- Slides a roller against a wafer's edge.
- Datum: wrist axis, fork's top face; y forwards, z up. Positions are fully forward; travel 6.5 mm back.
- Carriage: centre (21, 64.5), top z 13, 17 × 22.5, four M2 threads at 12 × 8. Its rail reaches z 9.8.
- Cylinder rod: M3 stud, shoulder at (0, 73.5, 11); pulls 11.9 N. The cylinder is Ø20.8, ending at y 62.
- Spring: Ø6.5 at x 24.5, z 15, front end y 50; 4.4 N.
- Bumpers 2 thick at x 16, z 16.2, meeting faces at y 37 and 81.
- Sensor flag: 13.5 wide, lies across the carriage's middle at z 16.5.
- Wall, y 81–84: slot 8 wide, z 7–15.
- Roller bearing: 2 mm bore, top z 3.3, axis (0, 102.5).
- Wafers: edge at y 105; tops at z 1.8, the next underside at 7.4.
- 50 N push on the roller.
- 200 yearly.

The carriage sits beside the cylinder and the roller on the centre line, so the pusher is a saddle with a crossbar and an arm. One piece of 6061 keeps them in line.

A 2 mm lip lies along the carriage's side and squares the pusher. A 13.8 mm groove on top does the same for the flag, and the carriage's four screws hold both. The rod screws into the crossbar, and the spring has a 7 mm seat.

The 6 × 6 arm clears the wall's slot by 1 mm all round. Its leg drops at y = 91.5, so it stops 1 mm short of the wall when open. Only a 2 mm tongue goes on to the roller, at z = 3.6 to 5.6, low enough to pass under the next wafer.

The axle is a 2 mm pin pressed into a hole reamed 1.98 H7, 0.012 to 0.028 mm tight. A 50 N push loads the tongue there to about 65 MPa; 6061-T6 yields at 276.

The part in CadQuery (millimetres):

```python
"""Pusher."""

import cadquery as cq

TAP_DRILL = {1.6: 1.25, 2: 1.6, 2.5: 2.05, 3: 2.5, 4: 3.3}
CLEAR = {1.6: 1.8, 2: 2.2, 2.5: 2.7, 3: 3.2}
EDGE = 0.3  # edge break
WAFER_R = 100
WAFER_Y = 205  # its centre when gripped
PIN_D = 2
WALL = 3
FRONT_Y = 84
SEAT_Z = 5
MILL_R = 3.2
AXIS_Z, STROKE, OVERTRAVEL = 11, 6.5, 1.5
ROD_THREAD = 3
MOUNT_Y = (28, 37)
SPRING_X, SPRING_Z, SPRING_SEAT_D, SPRING_SEAT_L = 24.5, 15, 7, 4.5
BUMPER_T = 2
RAIL_X = 21
CARRIAGE_Y = 64.5
CARRIAGE_W = 17
CARRIAGE_L = 22.5
CARRIAGE_H = 8
CARRIAGE_PITCH = (12, 8)
PUSHER_TOP, PUSHER_UNDER, PUSHER_LIP, CROSSBAR_L, ROD_TAP = 19.5, 10.5, 2, 5.5, (5, 6.5)
RECESS_X, RECESS_ROOM, RECESS_R = 10, 2, 1.6  # for the carriage
ARM_W, ARM_H, LEG_Y, TONGUE_Z, BOSS_D = 6, 6, (91.5, 97), (3.6, 5.6), 2.8
ROLLER_D = 8
ROLLER_Z = 0.5
ROLLER_LIP = 0.5
BEARING_W = 2.3
AXLE_PRESS = 0.02  # the roller hangs on this fit, so the hole for the stock pin is reamed under size
AXLE_HOLE_D = PIN_D - AXLE_PRESS
FLAG_W = 13.5
FLAG_PLAY = 0.15
FLAG_Z = 16.5
RIM_Y = WAFER_Y - WAFER_R
CARRIAGE_TOP = SEAT_Z + CARRIAGE_H
PUSHER_X = (RAIL_X - CARRIAGE_W / 2, RAIL_X + CARRIAGE_W / 2 + PUSHER_LIP)
PUSHER_Y = (MOUNT_Y[1] + BUMPER_T + STROKE, FRONT_Y - WALL - BUMPER_T)
ROD_END_Y = PUSHER_Y[1] - CROSSBAR_L
ARM_Z = (AXIS_Z - ARM_H / 2, AXIS_Z + ARM_H / 2)
ROLLER_Y = RIM_Y + OVERTRAVEL - ROLLER_D / 2
BEARING_Z = ROLLER_Z + ROLLER_LIP


def pusher_outline():
    """A saddle on the carriage, a crossbar for the cylinder's rod, and the arm on the centre line."""
    (x0, x1), (y0, y1), half = PUSHER_X, PUSHER_Y, ARM_W / 2
    return (
        cq.Workplane("XY", origin=(0, 0, TONGUE_Z[0]))
        .moveTo(-half, ROLLER_Y)
        .lineTo(-half, ROD_END_Y)
        .lineTo(x0 - MILL_R, ROD_END_Y)
        .tangentArcPoint((x0, ROD_END_Y - MILL_R), relative=False)
        .lineTo(x0, y0)
        .lineTo(x1, y0)
        .lineTo(x1, y1)
        .lineTo(half + MILL_R, y1)
        .tangentArcPoint((half, y1 + MILL_R), relative=False)
        .lineTo(half, ROLLER_Y)
        .threePointArc((0, ROLLER_Y + half), (-half, ROLLER_Y))
        .close()
    )


def carriage_recess():
    """Open to the front; its lip lies against the carriage's datum side."""
    x0, x1 = RECESS_X, PUSHER_X[1] - PUSHER_LIP
    y0, y1 = CARRIAGE_Y - CARRIAGE_L / 2 - RECESS_ROOM, PUSHER_Y[1] + 2 * RECESS_R
    return (
        cq.Workplane("XY", origin=(x0, y0, 0))
        .box(x1 - x0, y1 - y0, CARRIAGE_TOP, centered=False)
        .edges("|Z")
        .fillet(RECESS_R)
    )


(y0, y1), end, groove = PUSHER_Y, ROLLER_Y + ARM_W, FLAG_W + 2 * FLAG_PLAY

# arm, leg and a tongue thin enough to pass under the next wafer
side = (
    cq.Workplane("YZ")
    .polyline([
        (y0, ARM_Z[0]), (LEG_Y[0], ARM_Z[0]), (LEG_Y[0], TONGUE_Z[0]), (end, TONGUE_Z[0]), (end, TONGUE_Z[1]), (LEG_Y[1], TONGUE_Z[1]),
        (LEG_Y[1], ARM_Z[1]), (y1, ARM_Z[1]), (y1, PUSHER_TOP),
        # the groove keeps the flag square
        (CARRIAGE_Y + groove / 2, PUSHER_TOP), (CARRIAGE_Y + groove / 2, FLAG_Z),
        (CARRIAGE_Y - groove / 2, FLAG_Z), (CARRIAGE_Y - groove / 2, PUSHER_TOP),
        (y0, PUSHER_TOP),
    ])
    .close()
    .extrude(PUSHER_X[1], both=True)
)

# clears the rail
rail_room = cq.Workplane("XY", origin=(RECESS_X, y0, 0)).box(PUSHER_X[1], y1 - y0, PUSHER_UNDER, centered=False)

# shoulder for the bearing's inner ring
boss = (
    cq.Workplane("XY", origin=(0, ROLLER_Y, BEARING_Z + BEARING_W))
    .circle(BOSS_D / 2)
    .extrude(TONGUE_Z[1] - BEARING_Z - BEARING_W)
)

pusher = (
    pusher_outline()
    .extrude(PUSHER_TOP - TONGUE_Z[0])
    .intersect(side)
    .cut(rail_room)
    .cut(carriage_recess())
    .union(boss)
)
pusher = (
    pusher.copyWorkplane(cq.Workplane("XY", origin=(0, ROLLER_Y, PUSHER_TOP)))
    .pushPoints([(0, 0)])
    .hole(AXLE_HOLE_D)  # H7
    .copyWorkplane(cq.Workplane("XY", origin=(RAIL_X, CARRIAGE_Y, PUSHER_TOP)))
    .rarray(*CARRIAGE_PITCH, 2, 2)
    .hole(CLEAR[2])
    .copyWorkplane(cq.Workplane("XZ", origin=(SPRING_X, y0, SPRING_Z)))
    .pushPoints([(0, 0)])
    .cskHole(SPRING_SEAT_D, SPRING_SEAT_D + 2 * EDGE, 90, SPRING_SEAT_L)
    .copyWorkplane(cq.Workplane("XZ", origin=(0, ROD_END_Y, AXIS_Z)))
    .pushPoints([(0, 0)])
    .cboreHole(TAP_DRILL[ROD_THREAD], ROD_THREAD, ROD_TAP[0], ROD_TAP[1])
)

result = pusher
```
